Please design the bar for a boat's crossbeam. Two lie parallel across the hulls, 36 mm between centres, and four are needed a year.

Take y from the boat's centreline. A pivot base sits on top and is held from below by M3 × 16 screws at y ±28. Between the bars run two sliders with tongues 3.1 mm thick, one for each hull. For a hull at angle a off the centreline its slider stands at y = 415.2 sin a + 9.5 cos a. It is locked there by an M3 screw from the front. We want the hulls closed, and at total openings of 10° to 60° in steps of 5°.

A 3 mm pin on each side stops a 12.5 mm long slider 0.5 mm past the 60° position. Clamps on M3 slot nuts reach y 395 at 60°, and other fittings need slot nuts on top. Each slider passes on 50 N along the boat and 33 N across. Expect fresh water.

Slot nuts on two faces and a tongue on a third call for a bar slotted all round. A 15 × 15 mm 6063 profile with 3.4 mm slots is sold that way, so the bar is only sawn and drilled, and reamed for the stop pins. Anodising protects it.

Its length is 790 mm, because the clamps reach 395 mm to each side. Twelve cross holes on each side, 3.1 mm for an M3 screw, run from 9.5 mm off the centreline when closed to 215.9 mm at 60°. The play in a hole is 0.1 mm, so the holes alone set the angle.

The stop pins press into 2.98 mm holes at y ±224.1: half a slider and half a pin beyond the last setting, plus 0.5 mm. The base screws sit in 6 mm counterbores 5 mm deep, which keeps their heads inside the bar. Both bars get every hole, so there is one piece to make and no front or back to mix up.

The model, in CadQuery:

```python
"""Beam bar, drawn upside down: +Z is its underside, and x runs from one end, with the boat's centreline at x = 395. The base is screwed on from below; the front bar's index holes take the lock screws, the after bar's reamed holes the open stops"""

import math
import cadquery as cq

SIDES = (1, -1)
POSE = 22.5  # each hull off the bisector, as set
OPEN = 30  # fully open, a V of 60 degrees
SETTINGS = (0, *range(10, 2 * OPEN + 1, 5))  # the angles of the V that have index holes
BREADTH = 144
PIVOT_AFT, PIVOT_OFF = 3.5, 1  # the apex pivot lies behind the knuckles, in the slit between the closed hulls
INNER_RIM = 16
BAR, SLOT, LIP, CHANNEL, CHANNEL_DEPTH, SLOT_DEPTH, CORE_HOLE = 15, 3.4, 1.2, 5.8, 3.6, 4.7, 2.5
BEAM_X = 380
BEAM_LENGTH = 790
RAIL_LINES = (INNER_RIM - BAR / 2, BREADTH - BAR / 2)
RAIL_SEAT = 5
RAIL_SEAT_D = 6
SLIDER_LENGTH = 12.5
INDEX_HOLE = 3.1
OPEN_PIN_D = 3
OPEN_PIN_SEAT = 2.98
OVERRUN = 0.5  # a slider runs so far past the last index hole before it meets its open stop
BASE_SCREW_Y = 28
CLEAR = {3: 3.4, 4: 4.5, 5: 5.5, 8: 8.5}


def sin(angle):
    return math.sin(math.radians(angle))


def cos(angle):
    return math.cos(math.radians(angle))


def crossing(line, x=BEAM_X):
    """How far along a rail, as the V is set, a line across the boat passes over it."""
    return (x + (line + PIVOT_OFF) * sin(POSE)) / cos(POSE) - PIVOT_AFT


def swivel_y(angle):
    """Where a hull's swivel stands on the beam, with the hull at this angle to the bisector."""
    return (SWIVEL_AT + PIVOT_AFT) * sin(angle) + (RAIL_LINES[0] + PIVOT_OFF) * cos(angle)


SWIVEL_AT = crossing(RAIL_LINES[0])


def profile_outline():
    """The corners of the slotted section, a side at a time."""
    face = BAR / 2
    half = [(face - 0.6, face), (SLOT / 2, face), (SLOT / 2, face - LIP), (CHANNEL / 2, face - LIP), (CHANNEL / 2, face - CHANNEL_DEPTH),
            (CHANNEL / 2 - (SLOT_DEPTH - CHANNEL_DEPTH), face - SLOT_DEPTH)]
    side = half + [(-a, b) for a, b in reversed(half)]
    return [(a * cos(turn) - b * sin(turn), a * sin(turn) + b * cos(turn)) for turn in range(0, 360, 90) for a, b in side]


OPEN_STOP_Y = swivel_y(OPEN) + OVERRUN + (SLIDER_LENGTH + OPEN_PIN_D) / 2
BAR_HOLES, INDEX_HOLES, OPEN_STOP_HOLES = (sorted(BEAM_LENGTH / 2 + side * y for side in SIDES for y in places)
                                           for places in ([BASE_SCREW_Y], [swivel_y(v / 2) for v in SETTINGS], [OPEN_STOP_Y]))


def profile(length, screws):
    return (
        cq.Workplane("YZ")
        .polyline(profile_outline()).close()
        .moveTo(0, 0).circle(CORE_HOLE / 2)
        .extrude(length)
        .copyWorkplane(cq.Workplane("XY", origin=(0, 0, BAR / 2)))
        .pushPoints([(x, 0) for x in screws])
        .cboreHole(CLEAR[3], RAIL_SEAT_D, RAIL_SEAT)
    )


bar = profile(BEAM_LENGTH, BAR_HOLES)
for places, d in ((INDEX_HOLES, INDEX_HOLE), (OPEN_STOP_HOLES, OPEN_PIN_SEAT)):
    holes = cq.Workplane("XZ").pushPoints([(x, 0) for x in places]).circle(d / 2).extrude(BAR, both=True)
    bar = bar.cut(holes)

result = bar
```
